- One-way cover for a group of drain slots in a pool robot's tail. Suction inside must close it; water running out as the robot is lifted must open it.
- The wall is a cylinder of 78 outside radius about a horizontal axis, 3.5 thick. Heights are below that axis.
- Three slots, each 8 wide, 10.5 apart, from 32.5 to 47.5 below.
- Two holes of 3 diameter, 20 apart, 27 below, bored horizontally; the wall measures about 3.75 along them.
- Fitted from outside by hand; the inside cannot be reached later.
- Chlorinated or salt water, sun.
- 60,000 a year.

The flap has to bend under the weight of a little water and still seal on a curved wall, so it is silicone, compression moulded to the wall's own radius. It then lies shut without being forced.

It is 35 mm wide, 28 mm high and 1.5 mm thick, and overlaps the slots by 3 mm at the sides and 3.5 mm below. Both stems are above the slots, so the lower part is free to swing out.

Each stem is 3.1 mm thick and fills its hole. Its barb is 4.2 mm across at the back and tapers to 2.4 mm, so it finds the hole easily and does not slip back. It cannot be pushed in, though: the barb jams with its tip 1 mm into a hole 3.75 mm deep, out of reach from inside, and a push from outside only swells and buckles the soft stem. So each barb's tip has a pull tail 2.4 mm thick and 15 mm long. It slips through the hole and stands out about 12 mm inside when the barb jams. There it is drawn through while the robot is still open, and then cut off at the barb's tip. The barb sits about 1 mm beyond the wall, which leaves room for it to open behind the hole. Silicone is soft enough to strip the barbs out of the mould without slides.

CAD program (OpenSCAD, mm):

```openscad
// Drain flap. Lies on the tail's drain slots, and lets the water out when the robot is lifted. Two barbed stems hold it.
//
// Here z is the height above the ground; the axis of the wall's cylinder runs along x at y = 157.5, z = 80.

$fn = 96;

SIDES = [1, -1];  // left, right
AXLE_Y = 157.5;
AXLE_Z = 80;
TAIL_R = 78;
DRAIN_W = 35;
DRAIN_Z = [29, 57];
DRAIN_PEG_Z = 53;
PULL_L = 15;  // the pull tail on each barb's tip
FLAP_T = 1.5;
STEM_D = 3.1;
STEM_L = 5.6;  // from the barb into the flap
STEM_Y = AXLE_Y + sqrt(pow(TAIL_R, 2) - pow(AXLE_Z - DRAIN_PEG_Z, 2));  // where the drain flaps' stems enter the rear wall
eps = 0.01;

module oblong(w, h, radius) {
    offset(r = radius) offset(delta = -radius) square([w, h], center = true);
}

// Drawn as seen from the rear: x to the robot's right, y up, z to the rear.
module from_rear() {
    rotate([90, 0, 180]) children();
}

// A layer on the outside of the rear wall's cylinder.
module tail_layer(thickness, width) {
    translate([0, AXLE_Y, AXLE_Z]) rotate([0, 90, 0]) difference() {
        cylinder(r = TAIL_R + thickness, h = width, center = true, $fn = 720);
        cylinder(r = TAIL_R, h = width + 2 * eps, center = true, $fn = 720);
    }
}

// On the end of a soft stem, which is pulled through a 3 hole by the tail on the barb's tip. The tail is then cut off.
module barbed_stem() {
    rotate_extrude() polygon([
        [0, -3 - PULL_L],
        [1.2, -3 - PULL_L],
        [1.2, -3],
        [2.1, 0],
        [STEM_D / 2, 0],
        [STEM_D / 2, STEM_L],
        [0, STEM_L]
    ]);
}

module drain_flap_blank() {
    low = DRAIN_Z[0];
    high = DRAIN_Z[1];
    intersection() {
        tail_layer(FLAP_T, DRAIN_W + 2);
        from_rear() translate([0, (low + high) / 2, 190])
            linear_extrude(height = 60) oblong(DRAIN_W, high - low, 4);
    }
}

union() {
    drain_flap_blank();
    for (k = SIDES)
        from_rear() translate([k * 10, DRAIN_PEG_Z, STEM_Y - 4.8]) barbed_stem();
}
```
